A solenoid draws this pin to release a sprung bait hopper on a boat. Measured forward from the plunger's end face at rest, a plain bearing of 5 mm bore runs from 8.4 to 18.4 mm, and the strike's edge stands at 20.5 mm; the pin must cover 3 mm of the strike and clear it within a 4 mm stroke. The plunger has a slot 3.2 mm wide and 8 mm deep, crossed by a 2 mm pin 3.5 mm inside the face. A rubber lip wipes the pin between 0.9 and 2.8 mm. The strike presses sideways with 25 N, the bearing runs wet and unlubricated, and 4,000 pins are needed yearly.

Wet and without grease, the pin needs a smooth surface that doesn't rust, so I turn it from stainless 303 and passivate it. It is 4.95 mm across in the 5 mm bearing.

The nose ends at 23.5 mm, which gives the 3 mm of cover and leaves 1 mm clear after the stroke. Its edge is chamfered. Bending is slight: 25 N at no more than 5.1 mm from the bearing, on a section modulus of 11.9 mm³, gives 11 MPa.

The rear end is milled to a tongue 2.9 mm thick with a 2.2 mm cross hole. That play in the plunger's slot leaves the bearing alone to guide the pin, so a plunger slightly out of line can't jam it. The flats stop at 0.5 mm, so the rubber lip always runs on the full round.

The model, in CadQuery:

```python
"""Latch pin. Its tongue lies in the plunger's clevis with play, so that the sleeve alone guides it."""

import cadquery as cq

STRIKE_X = 362
STRIKE_HEAD_D = 17
LATCH_PIN_D = 5
LATCH_NOSE = 0.8
LATCH_OVERLAP = 3
SOLENOID_X = 300.5
SOLENOID_SIZE = (45, 30, 26)
PLUNGER_D = 12
PLUNGER_OUT = 10
CLEVIS_W = 3.2
CLEVIS_L = 8
CROSS_PIN_D = 2
CROSS_PIN_AT = -3.5


def turned(profile):
    """A solid of revolution about z, from the (r, z) corners of its half section."""
    return cq.Workplane("XZ").polyline(profile).close().revolve(360, (0, 0, 0), (0, 1, 0))


PLUNGER_END = SOLENOID_X + SOLENOID_SIZE[0] / 2 + PLUNGER_OUT
LATCH_PIN_L = STRIKE_X - STRIKE_HEAD_D / 2 + LATCH_OVERLAP - PLUNGER_END
TONGUE_T, TONGUE_END, TONGUE_ROOT, TONGUE_HOLE_D = CLEVIS_W - 0.3, 1 - CLEVIS_L, 0.5, CROSS_PIN_D + 0.2


def cross_pin(d):
    return cq.Workplane("YZ", origin=(0, 0, CROSS_PIN_AT)).circle(d / 2).extrude(PLUNGER_D / 2, both=True)


r = LATCH_PIN_D / 2 - 0.025
pin = turned([(0, TONGUE_END), (r - 0.3, TONGUE_END), (r, TONGUE_END + 0.3), (r, LATCH_PIN_L - LATCH_NOSE / 2), (r - LATCH_NOSE, LATCH_PIN_L), (0, LATCH_PIN_L)])
tongue_sides = (
    cq.Workplane("XY", origin=(0, 0, TONGUE_ROOT))
    .pushPoints([(way * (TONGUE_T / 2 + 1), 0) for way in (-1, 1)])
    .rect(2, LATCH_PIN_D)
    .extrude(-CLEVIS_L)
)

result = pin.cut(tongue_sides).cut(cross_pin(TONGUE_HOLE_D))
```
